- Joins a drone's splayed landing strut to the belly of its frame.
- Datum: where the strut's axis meets the plate's underside. The strut leans outward by 26° going down.
- Strut: 20 mm tube, its top end 17.4 mm down the axis. A 4.2 mm hole crosses it fore and aft, 26.6 mm below that end. A 2 mm sensor lead leaves through a 6 mm hole on its outboard side, 5.6 mm below the end.
- Above, plate and frame end 10.8 mm outboard of the datum. They have 5.5 mm holes 9.5 mm inboard and 6 mm outboard of the datum, ±6.5 mm fore and aft.
- The part passes a floor opening 26.3 mm wide that starts 14.9 mm inboard and is open outboard.
- Hard landing: 1,330 N upward at the foot, 148 mm outboard of the datum. No play may develop.
- Wet grass, mud.
- 200 a year.

A landing tries to lever this part off the plate. It bears on the plate's outboard edge while the two inboard M5 screws hold about 4.3 kN each. So the threads are 9.5 mm deep, in solid metal above the strut's seat, and the top face runs 14.5 mm inboard as a heel.

I mill it from a 6061-T6 block: bore first, then profile and slit, then the slanted top on an angle plate.

The seat is 20.1 mm in bore and 37 mm deep, with walls of about 2.5 mm. A 1.5 mm slit lets an M4 bolt through socket and strut draw it shut, which removes the play. The slit is on the inboard side because the landing presses the strut against the outboard wall at the mouth.

At 25.5 mm wide the block clears the floor opening by 0.4 mm a side. A 6 mm hole in the outboard wall lets the lead out.

The part in CadQuery (millimetres):

```python
"""Leg socket. The origin is the datum; z runs up the strut's axis, 26° off the vertical, and x points outboard. The bolt through the strut draws the slit shut on it. The slit is inboard, since a landing pries at the outboard wall."""

import math
import cadquery as cq

PITCH = {2.5: 0.45, 3: 0.5, 4: 0.7, 5: 0.8}
LEAD_IN = 0.5
TUBE_D = 20
TUBE_SEAT = TUBE_D + 0.1                      # clamped seats
SLIT = 1.5
SPLAY = 26
LEG_SOCKET_W, LEG_SOCKET_L, LEG_SEAT_L, LEG_BOLT = 25.5, 54, 37, 10
LEG_HEEL, LEG_HEEL_H, LEG_BOLT_HOLE = 14.5, 15, 4.2
LEG_SAW_D, LEG_SAW_AT = 40, (-28.5, 16)            # the slit's round end: its centre, beside the strut and over the mouth
LEG_SCREWS = [(x, y) for x in (-9.5, 6) for y in (6.5, -6.5)]
LEG_LEAD_Z = -23
LEG_LEAD_HOLE = 6


def sin(degrees):
    return math.sin(math.radians(degrees))


def cos(degrees):
    return math.cos(math.radians(degrees))


def tapped(plane, points, size, depth):
    """A metric thread; its core hole goes three pitches deeper."""
    return (
        cq.Workplane(plane)
        .pushPoints(points).circle((size - PITCH[size]) / 2).extrude(-(depth + 3 * PITCH[size]))
        .pushPoints(points).circle(size / 2).extrude(-depth)
    )


SOCKET_TOP = cq.Plane((0, 0, 0), (cos(SPLAY), 0, -sin(SPLAY)), (sin(SPLAY), 0, cos(SPLAY)))    # the face on the belly plate
LEG_SOCKET_X = TUBE_D / 2 + 2.5


def level(x, z):
    return x * cos(SPLAY) + z * sin(SPLAY), z * cos(SPLAY) - x * sin(SPLAY)


def leg_socket_block():
    w = LEG_SOCKET_X
    knee = (-w + LEG_HEEL_H * sin(SPLAY)) / cos(SPLAY)
    corners = [
        (-w, -LEG_SOCKET_L, 0),
        (w, -LEG_SOCKET_L, 0),
        (*level(w / cos(SPLAY), 0), 1),
        (*level(-LEG_HEEL, 0), 1),
        (*level(-LEG_HEEL, -LEG_HEEL_H), 1),
        (*level(knee, -LEG_HEEL_H), 5.5),
    ]
    block = cq.Workplane("XZ").polyline([(x, z) for x, z, r in corners]).close().extrude(LEG_SOCKET_W / 2, both=True)
    for x, z, r in corners:
        if r:
            block = block.edges("|Y").edges(cq.selectors.NearestToPointSelector((x, 0, z))).fillet(r)
    return block


mouth = (0, 0, -LEG_SOCKET_L)
seat = cq.Workplane("XY", origin=mouth).circle(TUBE_SEAT / 2).extrude(LEG_SEAT_L)
slit = (
    cq.Workplane("XZ")
    .center(LEG_SAW_AT[0], -LEG_SOCKET_L)
    .slot2D(2 * LEG_SAW_AT[1] + LEG_SAW_D, LEG_SAW_D, 90)
    .extrude(SLIT / 2, both=True)
)
lead_way = (
    cq.Workplane("YZ", origin=(LEG_SOCKET_X, 0, LEG_LEAD_Z))
    .circle(LEG_LEAD_HOLE / 2)
    .extrude(-(LEG_SOCKET_X - TUBE_D / 2 + 1))
)
bolt_hole = (
    cq.Workplane("XZ")
    .center(0, LEG_BOLT - LEG_SOCKET_L)
    .circle(LEG_BOLT_HOLE / 2)
    .extrude(LEG_SOCKET_W / 2, both=True)
)

result = (
    leg_socket_block()
    .cut(seat)
    .faces("<Z").edges("%CIRCLE").chamfer(LEAD_IN)
    .cut(slit)
    .cut(tapped(SOCKET_TOP, LEG_SCREWS, 5, 9.5))
    .cut(lead_way)
    .cut(bolt_hole)
)
```
